Water and grit that get into a drone's hollow arm must not reach the electronics in its body, so the arm's inner end has to be closed around its wires. The tube's bore is 37 mm. Three wires leave it parallel to the axis, all 9 mm from the centre: two of 4.5 mm at 20 degrees either side of straight down, and one of 2.4 mm straight up. They should be held there, because they form a coil of slack behind the closure. Plugs are already on the wires when it is fitted. It sees vibration and frost but no pressure; 1,800 go into a year's production.

Nothing here needs a mould. A disc laser-cut from 3 mm silicone sheet stays soft in frost and seals by its own squeeze.

I make it 38 mm across for the 37 mm bore, so it holds by friction and can be pulled out again. Each wire hole is 0.2 mm smaller than its wire: 4.3 mm twice and 2.2 mm once. That grips the insulation and keeps the coil behind it in place. The two large holes lie 6.2 mm apart, which leaves a web of nearly 2 mm between them.

The wires' plugs won't go through such holes. The fitter therefore slits the disc with a knife from each hole to the rim and lays it round the wires. In the bore, the squeeze closes the slits.

CAD program (FreeCAD, mm):

```python
"""Root bung. Keeps what gets into an arm out of the body, and holds the wires."""

import math

import FreeCAD as App
import Part
from FreeCAD import Vector

ARM_WIRES = [(4.5, -70, (2.3, -1)), (4.5, -110, (-2.3, -1)), (2.4, 90, (0, 2))]  # plus, minus and CAN: diameter, angle round the tube's axis from +x, where +y is up; the last pair is not used here
SLACK_R = 9
BUNG_D, BUNG_T, BUNG_GRIP = 38, 3, 0.2


def turned(x, y, angle):
    a = math.radians(angle)
    return Vector(x * math.cos(a) - y * math.sin(a), x * math.sin(a) + y * math.cos(a), 0)


bung = Part.makeCylinder(BUNG_D / 2, BUNG_T)
for d, angle, _ in ARM_WIRES:
    bung = bung.cut(Part.makeCylinder((d - BUNG_GRIP) / 2, BUNG_T + 2, turned(SLACK_R, 0, angle) - Vector(0, 0, 1)))

result = bung  # knife-slit from each hole to the rim when it is fitted
Part.show(result)
```
